Where a 66 mm round laser scanner rises through the top panel of a pallet truck, a 2 mm rubber collar keeps dust and drips out. This part presses the rubber against the panel from below. The panel is 2 mm thick, with a 68 mm opening and two 4.5 mm holes, 52 mm either side of the scanner's axis. The panel is lifted off over the scanner for service, with rubber and presser still on it, and must never knock the scanner. Electronics lie below, so no loose piece may fall. One per truck, 300 a year.

The rubber needs even pressure all round from only two screws, 104 mm apart. A flat steel ring does that if it is stiff enough, so it is 4 mm thick, twice the panel.

The opening is 70 mm, which leaves 2 mm round the scanner when the panel is lifted off. The outside is 82 mm, so 6 mm of ring bears on the rubber. Two ears of 8 mm radius run tangentially into the ring and hold the screws.

The ears are tapped M4, so there are no nuts to fall on the electronics. The 4 mm of S235 gives nearly six turns of thread, plenty for squeezing rubber. An M4 x 10 screw passes panel, rubber and plate, 8 mm in all. Rubber settles and lets the screws go slack, and in dry threads they would shake out on the move and drop the plate on the electronics. Both screws therefore go in with medium thread locker, a drop in each tapped ear. It holds them even when the rubber no longer pulls on them, and a hex key still undoes them.

The blank is laser-cut, tapped and zinc plated against damp.

The model, in CadQuery:

```python
"""Seal plate."""

import math
import cadquery as cq

LIDAR_D = 66
COLLAR_SCREW_X = 52
LIDAR_COLLAR_D = 82
COLLAR_EAR_R = 8
COLLAR_T = 4


def polar(reach, degrees):
    return reach * math.cos(math.radians(degrees)), reach * math.sin(math.radians(degrees))


COLLAR_HOLES = [(side * COLLAR_SCREW_X, 0) for side in (1, -1)]
opening = LIDAR_D + 4
screw_hole = 4  # tapped M4; the screws go in with medium thread locker
t = COLLAR_T

hub_r = LIDAR_COLLAR_D / 2
flare = math.degrees(math.acos((hub_r - COLLAR_EAR_R) / COLLAR_SCREW_X))
hub_x, hub_y = polar(hub_r, flare)
ear_x, ear_y = polar(COLLAR_EAR_R, flare)
ear_x += COLLAR_SCREW_X
tip_x = COLLAR_SCREW_X + COLLAR_EAR_R

collar = (
    cq.Workplane("XY")
    .moveTo(hub_x, hub_y)
    .lineTo(ear_x, ear_y)
    .threePointArc((tip_x, 0), (ear_x, -ear_y))
    .lineTo(hub_x, -hub_y)
    .threePointArc((0, -hub_r), (-hub_x, -hub_y))
    .lineTo(-ear_x, -ear_y)
    .threePointArc((-tip_x, 0), (-ear_x, ear_y))
    .lineTo(-hub_x, hub_y)
    .threePointArc((0, hub_r), (hub_x, hub_y))
    .close()
    .moveTo(0, 0)
    .circle(opening / 2)
    .pushPoints(COLLAR_HOLES)
    .circle(screw_hole / 2)
    .extrude(t)
)

result = collar
```
